A drone's removable front shell butts against the fixed skin behind it, and a hidden piece must carry tension across the top of that joint: about 10 kN at 2 g, from 350 kg of nose. With the joint's middle as x = 0 and heights from the belly, the skins' inner face is flat for 90 mm at 610 mm, then curves down to the flat sides at ±402 mm, 422 mm high; each 100 mm further aft it is about 2 mm higher and 6 mm wider a side. Eight M5 screws come through the shell 60 mm ahead of the joint, at ±30, ±120, ±210 and ±290 mm, and must come out often from outside; frame flanges lie 2.3 mm under the skins at the joint. Seven are needed a year.

The gap over the frame flanges leaves 2 mm for metal and a film of adhesive on each face, so the band is 2 mm 5052 sheet. It must follow a surface that curves across and tapers along, which simple folding can't give, so it is pressed to the skins' inner line.

It is 169 mm long. The rear 89 mm is bonded under the fixed skin, and the front 79 mm reaches under the shell. Across, it covers the flat top and nearly all of both curves, to about ±390 mm, so the tension is spread over the whole crown.

Nobody can hold a nut in there once the skin is on. The eight holes are therefore 6.4 mm, for M5 clinch nuts pressed in from below. At 10 kN each screw carries 1.25 kN, which is 1,250 / (5 × 2) = 125 MPa of bearing on the 2 mm shell. In the band it is the nut's shank that bears, 6.4 mm across but only 0.9 mm deep: 1,250 / (6.4 × 0.9) = 217 MPa, still under the 250 MPa or so at which 5052-H32 yields in bearing.

CAD program (CadQuery, mm):

```python
"""Crown band. Stations count aft from the tip of the nose and x = -station, so the joint's middle is at x = -2570; z is the height over the belly."""

import math
import cadquery as cq

SIDE_LEAN = 13  # degrees; the flat sides of the body
DECK = 620
BOND = 0.15  # adhesive between a skin and what it lies on
BODY_ROWS = [  # station, half width, belly, chine, top, depth of the shoulder, half flat of the deck, half flat of the belly
    (0, 5, 90, 95, 100, 3, 1, 1),
    (350, 140, 32, 122, 262, 88, 10, 40),
    (740, 254, 8, 135, 374, 135, 18, 110),
    (1200, 338, 0, 135, 470, 160, 25, 180),
    (1800, 408, 0, 135, 556, 178, 32, 245),
    (2570, 470, 0, 135, 612, 190, 45, 305),
    (3130, 498, 0, 135, DECK, 180, 120, 335),
    (3750, 520, 0, 135, DECK, 110, 345, 360),
    (4400, 542, 0, 135, DECK, 55, 400, 382),
    (5500, 562, 0, 135, DECK, 30, 436, 400),
    (6800, 542, 0, 146, DECK, 30, 418, 385),
    (7950, 450, 0, 165, DECK, 55, 322, 318),
    (8620, 366, 36, 165, DECK, 115, 170, 225),
    (9280, 252, 112, 174, 602, 250, 25, 130),
    (9780, 132, 232, 272, 506, 160, 10, 55),
    (10270, 5, 373, 378, 383, 3, 1, 1),
]
SEAM = 0.5  # each skin stops this far short of a joint line
BODY_SKIN = 2
CLINCH_HOLES = {4: 5.4, 5: 6.4}
CROWN_BAND = (2490, 2660)
BAND_SCREWS = (2510, (30, 120, 210, 290))
LEAN = math.radians(SIDE_LEAN)


def steps(first, last, count):
    return [first + (last - first) * k / count for k in range(count + 1)]


def solve(miss, low, high):
    """Where miss changes its sign between low and high."""
    rising = miss(high) > miss(low)
    for _ in range(40):
        middle = (low + high) / 2
        low, high = (low, middle) if (miss(middle) > 0) == rising else (middle, high)
    return middle


def faired(rows, station):
    """The sizes at a station, on fair curves that pass through the rows and never overshoot them."""
    rates = [[(v - u) / (b[0] - a[0]) for u, v in zip(a[1:], b[1:])] for a, b in zip(rows, rows[1:])]
    slopes = [rates[0], *([2 * p * q / (p + q) if p * q > 0 else 0 for p, q in zip(a, b)] for a, b in zip(rates, rates[1:])), rates[-1]]
    k = min(max(sum(row[0] <= station for row in rows) - 1, 0), len(rows) - 2)
    run = rows[k + 1][0] - rows[k][0]
    t = (station - rows[k][0]) / run
    return [(1 + 2 * t) * (1 - t) ** 2 * a + t * (1 - t) ** 2 * run * p + t * t * (3 - 2 * t) * b + t * t * (t - 1) * run * q
            for a, b, p, q in zip(rows[k][1:], rows[k + 1][1:], slopes[k], slopes[k + 1])]


def parabola(a, b, c, t):
    return a * (1 - t) ** 2 + b * (2 * t * (1 - t)) + c * (t * t)


def other_side(point):
    return cq.Vector(point.x, -point.y, point.z)


def side_point(station, z, inset=0):
    """On the flat left side of the body."""
    half, _, chine, *_ = faired(BODY_ROWS, station)
    return cq.Vector(-station, half - (z - chine) * math.tan(LEAN) - inset / math.cos(LEAN), z)


def shoulder(station, inset=0):
    """Start, corner and end of the parabola from the left side to the deck."""
    *_, top, depth, flat, _ = faired(BODY_ROWS, station)
    return side_point(station, top - depth - inset * math.sin(LEAN), inset), side_point(station, top - inset, inset), cq.Vector(-station, flat, top - inset)


def top_height(station, y):
    curve = shoulder(station)
    return parabola(*curve, solve(lambda t: parabola(*curve, t).y - abs(y), 0, 1)).z if abs(y) > curve[2].y else curve[2].z


UNDER_SKIN = BODY_SKIN + BOND


def deck_point(station, y):
    return cq.Vector(-station, -y, top_height(station, y))


def deck_hole(station, y, diameter, depth=12, lift=0.03):
    """A hole under a screw's seat, square to the deck."""
    along = deck_point(station - 1, y) - deck_point(station + 1, y)
    across = deck_point(station, y - 1) - deck_point(station, y)
    normal = along.cross(across).normalized()
    top = deck_point(station, y) + normal * (lift + 1)
    return cq.Workplane(cq.Plane(origin=top, normal=normal)).circle(diameter / 2).extrude(-(depth + 1))


def cut_short(a, b, c, start):
    """What is left of a parabola beyond a share of it."""
    return parabola(a, b, c, start), b + (c - b) * start, c


def band_line(station, inset=0):
    """The left parabola and the right one, as (y, z) points from left to right."""
    left = cut_short(*shoulder(station, UNDER_SKIN + inset), 0.1)
    right = [other_side(p) for p in reversed(left)]
    return [(p.y, p.z) for p in left], [(p.y, p.z) for p in right]


def band_section(station):
    left, right = band_line(station)
    inner_left, inner_right = band_line(station, BODY_SKIN)
    return (
        cq.Workplane("YZ", origin=(-station, 0, 0))
        .bezier(left)
        .lineTo(*right[0])
        .bezier(right)
        .lineTo(*inner_right[-1])
        .bezier(inner_right[::-1])
        .lineTo(*inner_left[-1])
        .bezier(inner_left[::-1])
        .close()
        .val()
    )


def make_crown_band():
    """Bonded under the fixed skin behind the joint; through it the removable front shell carries its share of the bending."""
    first, last = CROWN_BAND
    sections = [band_section(s) for s in steps(first + SEAM, last - SEAM, 6)]
    band = cq.Workplane(obj=cq.Solid.makeLoft(sections))
    # The screws of the forebody's shell across its crown.
    station, places = BAND_SCREWS
    for y in places:
        hole = deck_hole(station, y, CLINCH_HOLES[5])
        band = band.cut(hole).cut(hole.mirror("XZ"))
    return band


result = make_crown_band()
```
